Each foot of a walking toy rolls forward on wheels and must not roll back. You're designing the catch for the front wheel. It works by its own weight, without a spring.

Datum: the 3 mm pin it hangs on; y to the rear, z up.

- Ratchet: centre at y −10, z −7.5; 12 teeth, 4.5 radius at the root and 5.5 at the tip. Rolling back, its top moves to the rear. A steep tooth face stands straight above the centre when caught.
- It hangs in a slot 1.0 wide.
- A fixed rib, top at z −2.45, spans y 3.4 to 4.6. Use it to stop the catch from flying up.

Before the tyres slip, a tooth can push with about 8 N. Two per toy, 120,000 a year, slightly dusty floors.

A flat lever in a 1.0 mm slot is a job for one press stroke: 0.8 mm DC01 steel, pierced and blanked, then plated. Steel also gives it the weight to fall by itself. The hole is 3.2, loose on the pin.

The nose reaches 9.9 mm forward and stands on the tooth's steep face, just clear of the root. The tooth pushes it to the rear, toward the pin, so the pawl works as a prop. The push passes below the pin, which turns the nose further into the tooth.

Rolling forward, a tooth lifts the nose by 1 mm, or about 6°. Behind the pin a short tail ends 0.7 mm above the rib and stops the pawl at about 8°. It can clear every tooth but can't flip over.

CAD program (FreeCAD, mm):

```python
"""Front pawl. It falls into the front ratchet and props it against rolling back; its tail meets a fixed rib, so that it can't fly up"""

import FreeCAD as App
import Part
from FreeCAD import Vector
from math import cos, radians, sin

RUN = 0.1  # play of a shaft in its hole, on the diameter
ROD_D = 3
HIP_Y = 3
LINK_Y = -17
ANKLE_Z = 15
WHEEL_YS = (-27, 34.5)
WHEEL_D = 15
RATCHET_R = (4.5, 5.5)
PAWL_T = 0.8
PAWL_AT = (90, 80)
EYE_R = 4
CRADLE_TOP = ANKLE_Z - 2.45


def polar(r, angle, about=(0, 0)):
    return about[0] + r * cos(radians(angle)), about[1] + r * sin(radians(angle))


SOLE_PINS = [(y, WHEEL_D / 2) for y in WHEEL_YS] + [(y, ANKLE_Z) for y in (LINK_Y, HIP_Y)]


def pawl_blade(pivot, outline):
    """The pivot is the origin; x is the robot's y."""
    points = [Vector(y - pivot[0], z - pivot[1], 0) for y, z in outline]
    blade = Part.Face(Part.makePolygon(points + points[:1])).extrude(Vector(0, 0, PAWL_T))
    blade = blade.fuse(Part.makeCylinder(EYE_R, PAWL_T)).removeSplitter()
    hole = Part.makeCylinder((ROD_D + 2 * RUN) / 2, PAWL_T + 2, Vector(0, 0, -1))
    return blade.cut(hole)


wheel, pivot = SOLE_PINS[0], SOLE_PINS[2]
nose = [polar(r, PAWL_AT[0] - a, wheel) for r, a in ((7.4, 1), (RATCHET_R[0] + 0.05, 1), (RATCHET_R[0] + 0.45, 10))]
tail = [(pivot[0] + EYE_R + 1, CRADLE_TOP + 0.7), (pivot[0] + EYE_R + 1, pivot[1])]

result = pawl_blade(pivot, [(pivot[0], pivot[1] + 2), *nose, (pivot[0] - 5.5, pivot[1] - 1.8), *tail])
Part.show(result)
```
